- Last wheel of a mower's drive gearbox. It turns the wheel shaft at 32 rpm.
- Torque: 4.1 N m rated, 7.3 N m peak, in both directions.
- Partner: hardened pinion, module 1.25, 12 teeth, shift +0.3, axis 37.5 mm away, heights 3 to 16.5 above the motor plate's face.
- Shaft: 12 mm with two flats 10 mm apart, from height 1 to a 15 mm collar at height 11.
- Below, a 6000 bearing ends at height 1; only its inner ring turns along.
- Above, another gear sweeps over this one from height 12.
- Greased, sealed case; 40,000 needed yearly.

Peak torque puts 7.3 / 0.030 = 243 N on one tooth, over the 8 mm that both gears share. With a form factor of 0.4 that is 243 / (8 × 1.25 × 0.4) = 61 MPa at the root, easy for steel but too much for plastic over years. At this number sintering gives teeth, bore and recesses in one press stroke with no cutting, and hardening then protects the flanks.

The centre distance calls for 48 teeth, with a shift of −0.3 to match the pinion. The gear fills the shaft's seat from 1.15 to 11 mm, which leaves 0.15 mm of end play.

It drives through a bore with two flats. At peak torque their edges see about 100 MPa, which the shaft can bear. Both faces are recessed to save powder. The lower recess also clears the bearing's standing outer ring by 1 mm, so that only the hub meets the inner ring. A pressed chamfer at the top of the bore clears the corner under the collar.

The model, in FreeCAD:

```python
"""Output gear."""

from math import acos, cos, degrees, pi, radians, sin, tan

import FreeCAD as App
import Part
from FreeCAD import Vector

STAGES = [(1.25, 48, 12), (1, 56, 12), (0.7, 64, 14)]  # module, wheel and pinion, from the axle to the motor
SHIFT, BACKLASH = 0.3, 0.16
SHAFT = 12
SHAFT_FLATS = 10


def slope(angle):
    return tan(radians(angle))


def polar(r, angle, z):
    return Vector(r * cos(radians(angle)), r * sin(radians(angle)), z)


def pressed_lead_in(d, top):
    """A chamfer that a sinter punch forms at the top of a bore; it ends in a land."""
    return Part.makeCone(d / 2 + 0.2, d / 2 + 0.6, 0.4, Vector(0, 0, top - 0.4))


def double_d(d, flats, z0, z1):
    round_bore = Part.makeCylinder(d / 2, z1 - z0, Vector(0, 0, z0))
    return round_bore.common(Part.makeBox(flats, 2 * d, z1 - z0, Vector(-flats / 2, -d, z0)))


def gear_face(module, teeth, shift, z):
    """Involute teeth of 20 degrees; one stands on the x axis."""
    pitch = module * teeth / 2
    base, tip, root = pitch * cos(radians(20)), pitch + module * (1 + shift), pitch - module * (1.25 - shift)

    def half_angle(r):
        roll = acos(min(base / r, 1))
        return degrees((module * (pi / 2 + 2 * shift * slope(20)) - BACKLASH / 2) / (2 * pitch) + slope(20) - radians(20) - tan(roll) + roll)

    edges = []
    radii = [base, (base + tip) / 2, tip]
    for k in range(teeth):
        angle = 360 * k / teeth
        right, left = [[polar(r, angle + s * half_angle(r), z) for r in radii] for s in (-1, 1)]
        feet = [polar(root, angle + a, z) for a in (-half_angle(base), half_angle(base), 360 / teeth - half_angle(base))]
        edges += [
            Part.LineSegment(feet[0], right[0]).toShape(),
            Part.Arc(*right).toShape(),
            Part.LineSegment(right[2], left[2]).toShape(),
            Part.Arc(*reversed(left)).toShape(),
            Part.LineSegment(left[0], feet[1]).toShape(),
            Part.LineSegment(feet[1], feet[2]).toShape(),
        ]
    return Part.Face(Part.Wire(edges))


def output_bore(z0, z1):
    return double_d(SHAFT + 0.06, SHAFT_FLATS + 0.18, z0, z1)


def make_output_gear():
    module, big, _ = STAGES[0]
    gear = gear_face(module, big, -SHIFT, 1.15).extrude(Vector(0, 0, 11 - 1.15))

    # Recesses between the hub and the rim
    top, bottom = Vector(0, 0, 9.5), Vector(0, 0, 1.15)
    gear = gear.cut(Part.makeCone(24, 24.5, 11 - 9.5, top).cut(Part.makeCone(12, 11.5, 11 - 9.5, top)))
    gear = gear.cut(Part.makeCone(24.5, 24, 2 - 1.15, bottom).cut(Part.makeCone(7.3, 7.7, 2 - 1.15, bottom)))

    return gear.cut(output_bore(0, 12)).cut(pressed_lead_in(SHAFT, 11))


result = make_output_gear()
Part.show(result)
```
